We need a support for the fixed axle of a snap mechanism, so that its spring doesn't load the rotor underneath. Origin: the rotor axis on the top face of the mechanism plate; x right, y to the front, z up.

The axle, 15.875 in diameter, hangs down on that axis to z 13.4. A toggle and a crank turn on it. The spring pushes on it with 910 N along x at z 19.5, and a link adds about 530 N at z 24.5.

Moving parts reach 70 to front and rear and rise to z 29. The spring's rod and the link leave to the left and right, so those sides must stay open.

The plate has tapped M6 holes at x ±11, y ±96, and ends at y 105. The support comes off for service. 1,500 a year.

The open sides and the holes to front and rear lead to a hat-shaped strap across the mechanism. It is cut from 4.76 S235, 40 wide, and folded four times; the axle fits a 15.98 hole in the crown and is welded in from above.

The crown's underside is at z 30, 1 above the highest moving part. A higher crown would only lengthen the axle's overhang. The legs stand 72.6 from the axis inside, 2.6 clear of the sweep.

Both forces act along the strap's width, where it is stiff. If they add, each leg takes 720 N at about 32 high: 23 N m on 4.76 × 40² / 6 = 1,270 mm³, or 18 MPa. The crown takes more. Midway between the legs it bends with 720 N × 75 = 54 N m, on 1,190 mm³ across the axle's hole, or 45 MPa. The forces also act 8 to 13 below its middle and twist it with 16 N m, half to each side, which adds about 28 MPa of shear. Together that is some 67 MPa against a yield of 235. Mild steel is ample, and stiffness matters more than strength.

The feet run out to y ±105 with two 7 mm holes each, so four screws free the whole bridge. Cage the spring first: even with the switch off it presses on the axle with about 180 N, and would throw the toggle as the axle lifts out. A pin through the hole in the end of the spring's rod does it, but with the switch off that hole is hidden in the plate's tab, which backs the spring. So take the unit off the busway, press the door interlock back, and turn the handle from off, short of the snap, until the hole stands clear of the tab. Push a snug 3.5 mm pin, 16 long, halfway through, and let the handle back slowly. Then unhook the handle's spring, which pulls on the link with about 55 N and would swing the crank away, and only now loosen the screws. Once the bridge is back on, draw the pin in the same way. Zinc plating follows the weld.

The model, in CadQuery:

```python
"""Bridge. Carries the axle of toggle and drive crank, so that the main spring does not load the rotor's bush."""

import cadquery as cq

PLATE = 4.76
CLEAR = 7
AXLE_D = 15.875
BRIDGE_LEVEL = 30
BRIDGE_W = 40
BRIDGE_LEG = 75
BRIDGE_END = 105
BRIDGE_SCREWS = [(x, y) for x in (-11, 11) for y in (9 - BRIDGE_END, BRIDGE_END - 9)]

top = BRIDGE_LEVEL + PLATE
inside, outside = BRIDGE_LEG - PLATE / 2, BRIDGE_LEG + PLATE / 2
line = [
    (-BRIDGE_END, 0),
    (-inside, 0),
    (-inside, BRIDGE_LEVEL),
    (inside, BRIDGE_LEVEL),
    (inside, 0),
    (BRIDGE_END, 0),
    (BRIDGE_END, PLATE),
    (outside, PLATE),
    (outside, top),
    (-outside, top),
    (-outside, PLATE),
    (-BRIDGE_END, PLATE),
]

bridge = (
    cq.Workplane("YZ")
    .polyline(line)
    .close()
    .extrude(BRIDGE_W / 2, both=True)
    # inner, then outer radii of the bends
    .edges("|X and (not (<Z or >Z or <Y or >Y))")
    .fillet(PLATE)
    .edges("|X and (<Z or >Z) and (not (<Y or >Y))")
    .fillet(2 * PLATE)
)

# axle and screws
bridge = (
    bridge.faces(">Z")
    .workplane(origin=(0, 0, 0))
    .pushPoints([(0, 0)])
    .hole(AXLE_D + 0.1)
    .pushPoints(BRIDGE_SCREWS)
    .hole(CLEAR)
)

result = bridge
```
